This block is the front of the buoyancy on a 3000 m underwater vehicle (30 MPa). Datum: x = 0 centre line, y = 0 nose, z = 0 floor; mm.

- Ends at y = 1050, glued to the next block.
- Sits on the frame at z = 940; ahead of y = 370 the frame rises to z = 1290.
- A hold-down plate bears on top at z = 1880. M20 rods pass at x = ±45, y = 1050.
- It encloses the front half of two thrusters, 360 across, centred at x = ±519, y = 1050, z = 1580. They lean 20 degrees and blow down and outboard. A foot 100 wide joins each to a pad 102 wide, x = ±208 to ±327, on a 76 square mast at x = ±264, with hoses at x = ±190.
- A level lamp plate, x = ±157, y = 77 to 289, bears at z = 1690 on two M8 screws at x = ±85, y = 185.
- A 102 diameter camera, axis z = 1460, reaches y = 25, with its lead behind.

Width up to 1600. 20 a year.

The block must keep its lift at 30 MPa, so it is syntactic foam, which crushes at about 45 MPa. It is sawn to the chin step and routed.

The joint at y = 1050 cuts both wells along their axes. Each is then a half-round trough that a cutter reaches from the joint face. The wells are 396 mm across, 18 mm clear of the thruster all round, and break out through an arch in each side to free the jet.

A chase from x = 175 to 330 takes mast and hoses. It is 55 mm deep from the joint, which leaves 5 mm beside the thruster's foot and 4 mm beside the mast's pad. Slots 24 mm wide pass the M20 rods.

Foam holds no thread, so the lamp plate's seat has two holes, 20 mm wide and 40 deep, for potted inserts. The camera's niche is 140 mm wide and 110 deep, with 85 mm behind the connector for the lead to turn. Outer edges, apart from those underneath and round the arches, are rounded by 22 to 30 mm.

The part in FreeCAD (millimetres):

```python
"""Fore float. The tunnels, stern camera's berth, lift pocket and slot, stern notch, beacon holes, side holes and scores belong to the blocks behind it, and miss this one."""

import FreeCAD as App
import Part
from FreeCAD import Vector
from math import atan2, cos, degrees, radians, sin, tan

HALF_W, STERN_Y, FLOAT_Z, TOP_Z = 780, 3100, 940, 1880
NOSE_Z, SLOPE_Y, CHIN_Z, CHIN_Y = 1660, 520, 1290, 370
CREST_R, EDGE_R, ARCH_EDGE_R = 30, 22, 12
WELL_Y, WELL_X, WELL_R, WELL_CANT = 1050, 410, 198, 20  # throat of the wells
MOUTH_X, MOUTH_R, MOUTH_DEPTH = 420, 240, 80
ARCH_HALF, ARCH_TOP, ARCH_TIP_R, ARCH_DEPTH = 235, 1550, 100, 190
CHASE_X, CHASE_DEPTH = (175, 330), 55  # room for thruster mast and hoses
TIE_X, TIE_SLOT = 45, 24
NICHE_HALF, NICHE_DEPTH, NICHE_TOP = 70, 110, 1540  # behind the bow camera
SCORE_W, SCORE_DEPTH = 12, 6
NOSE_SLOT_XS, NOSE_SLOT_Y, NOSE_SLOT_L = (485, 565), 450, 80
SEAT_Z, SEAT_HALF, SEAT_Y, SEAT_R = 1690, 165, 295, 45
GUARD_SCREWS = [(-85, 185), (85, 185)]
DOWN = Vector(0, 0, -1)
SIDES = (-1, 1)


def block(x0, x1, y0, y1, z0, z1):
    return Part.makeBox(abs(x1 - x0), y1 - y0, z1 - z0, Vector(min(x0, x1), y0, z0))


FLOAT_PROFILE = [(STERN_Y, FLOAT_Z), (STERN_Y, TOP_Z), (SLOPE_Y, TOP_Z), (0, NOSE_Z), (0, FLOAT_Z)]
NOSE_SLOPE = degrees(atan2(TOP_Z - NOSE_Z, SLOPE_Y))
NOSE_SLOTS = [
    App.Placement(
        Vector(x, NOSE_SLOT_Y, NOSE_Z + NOSE_SLOT_Y * tan(radians(NOSE_SLOPE))),
        App.Rotation(Vector(1, 0, 0), NOSE_SLOPE),
    )
    for x in NOSE_SLOT_XS
]


def arch(x, y):
    """Face in y, z of the arch where a well breaks out of the side: two flanks and a round tip."""
    rise, inset = ARCH_TOP - ARCH_TIP_R - FLOAT_Z, ARCH_HALF - ARCH_TIP_R
    half_turn = atan2(inset, rise)
    across, up = ARCH_TIP_R * cos(2 * half_turn), ARCH_TIP_R * sin(2 * half_turn)
    flank_r = ARCH_TIP_R + (inset**2 + rise**2) / (2 * inset)
    mid = ARCH_HALF - flank_r * (1 - cos(half_turn))
    mid_z = FLOAT_Z + flank_r * sin(half_turn)
    tip_z = FLOAT_Z + rise + up

    foot0, foot1 = Vector(x, y - ARCH_HALF, FLOAT_Z), Vector(x, y + ARCH_HALF, FLOAT_Z)
    tip0, tip1 = Vector(x, y - across, tip_z), Vector(x, y + across, tip_z)
    edges = [
        Part.Arc(foot0, Vector(x, y - mid, mid_z), tip0).toShape(),
        Part.Arc(tip0, Vector(x, y, ARCH_TOP), tip1).toShape(),
        Part.Arc(tip1, Vector(x, y + mid, mid_z), foot1).toShape(),
        Part.LineSegment(foot1, foot0).toShape(),
    ]
    return Part.Face(Part.Wire(edges))


def nose_slot():
    """Slot along y, centred on the origin."""
    r, end, z = SCORE_W / 2, (NOSE_SLOT_L - SCORE_W) / 2, -SCORE_DEPTH
    a, b = Vector(r, -end, z), Vector(r, end, z)
    c, d = Vector(-r, end, z), Vector(-r, -end, z)
    edges = [
        Part.LineSegment(a, b).toShape(),
        Part.Arc(b, Vector(0, end + r, z), c).toShape(),
        Part.LineSegment(c, d).toShape(),
        Part.Arc(d, Vector(0, -end - r, z), a).toShape(),
    ]
    return Part.Face(Part.Wire(edges)).extrude(Vector(0, 0, 2 * SCORE_DEPTH))


def float_block(y0, y1, well_y):
    points = [Vector(-HALF_W, y, z) for y, z in FLOAT_PROFILE]
    part = Part.Face(Part.makePolygon(points + points[:1])).extrude(Vector(2 * HALF_W, 0, 0))
    crests = [e for e in part.Edges if abs(e.CenterOfMass.x) < 1 and e.CenterOfMass.z > FLOAT_Z + 1]
    part = part.makeFillet(CREST_R, crests)
    sides = [e for e in part.Edges if abs(e.CenterOfMass.x) > HALF_W - 1 and e.CenterOfMass.z > FLOAT_Z + 1]
    part = part.makeFillet(EDGE_R, sides)

    for s in SIDES:
        part = part.cut(arch(s * HALF_W, well_y).extrude(Vector(-s * ARCH_DEPTH, 0, 0)))
    arches = [
        e for e in part.Edges
        if isinstance(e.Curve, Part.Circle)
        and abs(e.CenterOfMass.x) > HALF_W - 1
        and e.CenterOfMass.z < ARCH_TOP + 1
    ]
    part = part.makeFillet(ARCH_EDGE_R, arches)

    part = part.common(block(-2 * HALF_W, 2 * HALF_W, y0, y1, 0, 2 * TOP_Z))
    part = part.cut(block(-HALF_W, HALF_W, 0, CHIN_Y, FLOAT_Z, CHIN_Z))

    for s in SIDES:
        axis = Vector(-s * sin(radians(WELL_CANT)), 0, cos(radians(WELL_CANT)))
        base = Vector(s * WELL_X, well_y, TOP_Z) - axis * TOP_Z
        part = part.cut(Part.makeCylinder(WELL_R, 2 * TOP_Z, base, axis))
        part = part.cut(Part.makeCylinder(MOUTH_R, MOUTH_DEPTH, Vector(s * MOUTH_X, well_y, TOP_Z), DOWN))
        part = part.cut(block(s * CHASE_X[0], s * CHASE_X[1], well_y - CHASE_DEPTH, well_y + CHASE_DEPTH, FLOAT_Z, TOP_Z))
        part = part.cut(block(s * TIE_X - TIE_SLOT / 2, s * TIE_X + TIE_SLOT / 2, well_y - TIE_SLOT / 2, well_y + TIE_SLOT / 2, FLOAT_Z, TOP_Z))

    seat = block(-SEAT_HALF, SEAT_HALF, -SEAT_Y, SEAT_Y, SEAT_Z, TOP_Z)
    seat = seat.makeFillet(SEAT_R, [e for e in seat.Edges if e.BoundBox.ZLength > 1])
    part = part.cut(seat)
    for x, y in GUARD_SCREWS:
        part = part.cut(Part.makeCylinder(20 / 2, 40, Vector(x, y, SEAT_Z), DOWN))

    niche = block(-NICHE_HALF, NICHE_HALF, 0, NICHE_DEPTH, FLOAT_Z, NICHE_TOP)
    niche = niche.makeFillet(SEAT_R, [e for e in niche.Edges if e.BoundBox.YLength > 1])
    part = part.cut(niche)

    for place in NOSE_SLOTS:
        part = part.cut(nose_slot().transformed(place.toMatrix()))
    return part.removeSplitter()


def make_fore_float():
    return float_block(-1, WELL_Y, WELL_Y)


result = make_fore_float()
Part.show(result)
```
